A track wheel for a small robot, used both as the driven wheel and as the free one.

- Datum: wheel axis and inner face.
- Track: rubber links with 25 mm between pins, the pins running on a 31.7 mm radius round the axis. Each link's inner face is arched to a 28.5 mm radius. It has half-round ribs 1 mm wide and 0.65 mm high, spaced at 1/93 of a turn. Guide lugs stand 8.8 mm apart at their feet.
- When driven: a hub with a 7.95 mm pilot, 2 mm high, and two M4 threads 16 mm apart.
- When free: two flanged ball bearings, 8 mm outside diameter, 2.4 mm deep behind a 9.2 mm flange, pressed in from both sides.
- Loads: 0.5 N m when driven; 42 N radial when free.
- Low mass matters. Tooling money is short.
- 8,000 a year.

Everything but the bore is the same through the whole width, so the wheel is a slice of a 6063-T6 extrusion. The die forms the teeth, spokes and screw seats, which would be slow to mill on 8,000 wheels. The slices are faced, and the bore is reamed for a light press on the bearings, 7.99 mm. The same bore takes the hub's pilot.

The wheel is 57 mm across, to fill the links' arch, and 8 mm wide, which leaves 0.4 mm to the lugs on each side. Its 93 grooves are 1.2 mm wide and 0.8 mm deep, so the ribs enter with a little play.

Eight windows leave spokes about 2 mm thick at the rim. The four narrow windows end at their roots in 4.2 mm seats on a 16 mm circle, where the hub's screws pass. Each screw carries 31 N at stall.

The model, in build123d:

```python
"""Wheel."""

import math
from build123d import *

GRID = 8
GRID_HOLE = 4.2
WHEEL_D, WHEEL_W = 57, 8
WHEEL_TEETH = 93  # a link that keeps its arch spans twelve of them; a flat link that bends would take 90
GROOVE_R, GROOVE_DEPTH = 0.6, 0.8
RIM_R, WINDOW_R = 25.7, 1.6
WINDOWS = [(0, 4.8, 18.5), (45, 5, 31)]  # direction, radius of the apex, half angle
BEARING_D = 8
WHEEL_BORE = BEARING_D - 0.01  # the middle of N7, a light press on the bearings
LEAD_IN = 0.3


def wheel_section(bore):
    """A toothed rim and eight spokes; the narrow windows end in seats for M4 screws on a 16 mm circle."""
    windows = []
    for direction, apex, half in WINDOWS:
        spread = WHEEL_D / 2 * math.tan(math.radians(half))
        with BuildSketch() as window:
            Polygon((apex, 0), (apex + WHEEL_D / 2, -spread), (apex + WHEEL_D / 2, spread), align=None)
            Circle(RIM_R, mode=Mode.INTERSECT)
            fillet(window.vertices().filter_by(lambda v: direction or v.X > GRID), WINDOW_R)
            if not direction:
                Rectangle(2 * GRID, WHEEL_D, mode=Mode.SUBTRACT)
                with Locations((GRID, 0)):
                    Circle(GRID_HOLE / 2)
        windows += [window.sketch.rotate(Axis.Z, direction + 90 * i) for i in range(4)]
    with BuildSketch() as section:
        Circle(WHEEL_D / 2)
        with PolarLocations(WHEEL_D / 2, WHEEL_TEETH):
            SlotOverall(2 * GROOVE_DEPTH, 2 * GROOVE_R, mode=Mode.SUBTRACT)
        add(windows, mode=Mode.SUBTRACT)
        Circle(bore / 2, mode=Mode.SUBTRACT)
    return section.sketch


def round_edges(part, diameter):
    return part.edges().filter_by(GeomType.CIRCLE).filter_by(lambda e: abs(e.radius - diameter / 2) < 0.001 and e.is_closed)


section = wheel_section(WHEEL_BORE)
with BuildPart() as wheel:
    extrude(section, amount=WHEEL_W)
    chamfer(round_edges(wheel, WHEEL_BORE), LEAD_IN)

result = wheel.part
```
